- Design the rotating end piece of an outer-rotor joint motor: it joins rotor rim, shaft and load.
- Datum: z = 0 at the output face; +z runs into the motor.
- Load: seats on z = 0, with four M2.5 screws on a 15 mm square, projecting 3.
- Shaft: seat 15.54 in diameter, with a 17 × 0.8 head that must stay 0.3 under the output face.
- Front bearing: inner ring 15 to 17.9 in diameter, face at z = 7. It needs axial support; the outer ring must stay clear.
- Rim tube: 47 bore, 49 outside, starts at z = 2.5.
- Magnets: 28, each 4.0 wide, from z = 5, lying against the tube. They must be evenly spaced.
- Fixed parts to clear: winding from z = 3.5 outside radius 15; core of 27 bore and 44 outside, with a flat 13.1 from the axis, from z = 5; bearing tube from z = 7.
- Forces: 0.82 N m, and 153 N sideways at z = 0.
- Low inertia is wanted. Indoors, 2,000 a year.

Low inertia and threads for the load point to aluminium 6061-T6, turned from bar. Spigot and bore are cut in one chucking, so that rim and shaft run true.

The shaft is pressed into a 15.5 mm bore with 0.04 mm of interference. A recess takes its head below the face. A 17.6 mm boss reaches z = 7 and touches only the bearing's inner ring.

The screws need depth where the winding leaves none. The 15 mm square lies inside the core's bore, so the hub and the roots of four ribs, within 25.4 mm, rise to z = 6.5 and clear the core by 0.8 mm, or 0.4 mm at its flat. They take blind holes 5.9 mm deep with 4 mm of full thread. Only 0.6 mm of metal is left beyond them, and the point of a common 2.05 mm drill is as long as that, so the 5.9 mm must be measured to the drill's tip. That leaves 5.28 mm of full bore, and the tap needs 5.13 mm. Farther out, the ribs reach only z = 2.4, about 1 mm short of the winding, and the web between them is 1.2 mm.

The 46.97 mm spigot leaves 0.03 mm for adhesive in the rim tube. Its 44.8 mm bore clears the core by 0.4 mm. Its edge is milled into 28 gaps of 4.1 mm, 2 mm deep, which space the magnets with 0.1 mm of play.

The part in FreeCAD (millimetres):

```python
"""Front cap. z = 0 is the output face."""

from math import asin, cos, radians, sin
import FreeCAD as App
import Part
from FreeCAD import Vector

OUTER_D = 49.0
CAP_RIM = 2.5
END_CHAMFER = 0.5
EDGE_BREAK = 0.1
LEAD_IN = 0.3
MOUNT_D, MOUNT_PITCH, MOUNT_SINK_D = 2.5, 0.45, 3.0
TAP_LEAD = 2.5  # pitches that a tap goes past the full thread
POLES = 28
STACK_D = 44.0
STACK_Z = 5.0
AIR_GAP = 0.3
MAGNET_W = 4.0
MAGNET_T = 1.2
OUTPUT_SQUARE = 15.0
OUTPUT_THREAD_L, OUTPUT_HOLE_L = 4.0, 5.9  # blind: screws may enter 2.5 to 4 mm from the output face
CAP_WEB, CAP_PLATE, CAP_PLATE_D = 1.2, 6.5, 25.4
CAP_SPIGOT_BORE = 44.8
CAP_HUB_D, CAP_POCKET_D = 20.0, 44.0
CAP_RIB_W, CAP_RIB_H = 5.0, 2.4
COMB_PLAY = 0.1  # of a magnet between two teeth of the spigot
SLEEVE_PLAY = 0.03  # bonded: steel pressed on aluminium would let go in the cold
POCKET_R = 2.2  # corners of all milled pockets
BEARING_Z = 7.0
ABUTMENT_D = 17.6  # bears on an inner ring
SHAFT_HEAD_D, SHAFT_HEAD_T = 17.0, 0.8
HEAD_SINK = 0.3  # under the output face, so that the load seats on the cap
SHAFT_SEAT_D = 15.5
OUTER_R = OUTER_D / 2
SLEEVE_BORE = STACK_D + 2 * (AIR_GAP + MAGNET_T)
HEAD_SEAT_Z = HEAD_SINK + SHAFT_HEAD_T
OUTPUT_TAP_L = OUTPUT_THREAD_L + TAP_LEAD * MOUNT_PITCH
OUTPUT_HOLES = [(x * OUTPUT_SQUARE / 2, y * OUTPUT_SQUARE / 2) for x, y in ((1, 1), (-1, 1), (-1, -1), (1, -1))]
CAP_SPIGOT_R = (SLEEVE_BORE - SLEEVE_PLAY) / 2
CAP_SECTION = [
    (SHAFT_HEAD_D / 2 + EDGE_BREAK, 0, EDGE_BREAK),
    (OUTER_R, 0, END_CHAMFER),
    (OUTER_R, CAP_RIM, EDGE_BREAK),
    (CAP_SPIGOT_R, CAP_RIM),
    (CAP_SPIGOT_R, BEARING_Z, LEAD_IN),
    (SHAFT_SEAT_D / 2, BEARING_Z, EDGE_BREAK),
    (SHAFT_SEAT_D / 2, HEAD_SEAT_Z, LEAD_IN),
    (SHAFT_HEAD_D / 2 + EDGE_BREAK, HEAD_SEAT_Z),
]
Z_AXIS = Vector(0, 0, 1)


def chamfered(section):
    """The points of a half section, with two in the place of each chamfered corner."""
    points = []
    for k, (r, z, *size) in enumerate(section):
        corner = Vector(r, 0, z)
        if not size:
            points.append(corner)
            continue
        for neighbour in (section[k - 1], section[(k + 1) % len(section)]):
            way = Vector(neighbour[0] - r, 0, neighbour[1] - z)
            way.normalize()
            points.append(corner + way * size[0])
    return points


def polygon_face(points):
    return Part.Face(Part.makePolygon(points + points[:1]))


def ring(outer_d, inner_d, z):
    """A ring-shaped cutter from z up, past the end of the cap."""
    outer = Part.makeCylinder(outer_d / 2, STACK_Z, Vector(0, 0, z))
    return outer.cut(Part.makeCylinder(inner_d / 2, STACK_Z, Vector(0, 0, z)))


def cap_pocket():
    """The pocket on +x, between two ribs."""
    r_in, r_out = CAP_HUB_D / 2, CAP_POCKET_D / 2
    a_in, a_out = (radians(45) - asin(CAP_RIB_W / 2 / r) for r in (r_in, r_out))
    in_low, in_high = (Vector(r_in * cos(a), r_in * sin(a), CAP_WEB) for a in (-a_in, a_in))
    out_low, out_high = (Vector(r_out * cos(a), r_out * sin(a), CAP_WEB) for a in (-a_out, a_out))
    outline = Part.Wire([
        Part.LineSegment(in_low, out_low).toShape(),
        Part.Arc(out_low, Vector(r_out, 0, CAP_WEB), out_high).toShape(),
        Part.LineSegment(out_high, in_high).toShape(),
        Part.Arc(in_high, Vector(r_in, 0, CAP_WEB), in_low).toShape(),
    ])
    depth = CAP_PLATE - CAP_WEB
    pocket = Part.Face(outline).extrude(Vector(0, 0, depth))
    return pocket.makeFillet(POCKET_R, [e for e in pocket.Edges if e.BoundBox.ZLength > depth / 2])


def magnet_seat():
    """The gap on +x between two teeth of the cap's spigot, with its lead-in."""
    width = MAGNET_W + COMB_PLAY
    side = [(width / 2, STACK_Z), (width / 2, BEARING_Z - LEAD_IN), (width / 2 + LEAD_IN, BEARING_Z)]
    outline = side + [(-y, z) for y, z in reversed(side)]
    face = polygon_face([Vector(CAP_POCKET_D / 2, y, z) for y, z in outline])
    return face.extrude(Vector(OUTER_R - CAP_POCKET_D / 2, 0, 0))


def polar(shape, count):
    return [shape.rotated(Vector(0, 0, 0), Z_AXIS, k * 360 / count) for k in range(count)]


cap = polygon_face(chamfered(CAP_SECTION)).revolve(Vector(0, 0, 0), Z_AXIS, 360)
cap = cap.cut(ring(CAP_SPIGOT_BORE, ABUTMENT_D, CAP_PLATE))  # leaves a boss for the inner ring
cap = cap.cut(polar(cap_pocket(), len(OUTPUT_HOLES)))  # pockets between the tapped ribs
# the tapped hub reaches into the stack's bore; outside it the ribs clear the coils
cap = cap.cut(ring(CAP_SPIGOT_BORE, CAP_PLATE_D, CAP_RIB_H))
cap = cap.cut(polar(magnet_seat(), POLES))  # leaves a comb that spaces the magnets
for x, y in OUTPUT_HOLES:
    place = Vector(x, y, 0)
    cap = cap.cut(Part.makeCylinder(MOUNT_D / 2, OUTPUT_TAP_L, place))
    cap = cap.cut(Part.makeCone(MOUNT_SINK_D / 2, 0, MOUNT_SINK_D / 2, place))
    cap = cap.cut(Part.makeCylinder((MOUNT_D - MOUNT_PITCH) / 2, OUTPUT_HOLE_L, place))

result = cap.removeSplitter()
Part.show(result)
```
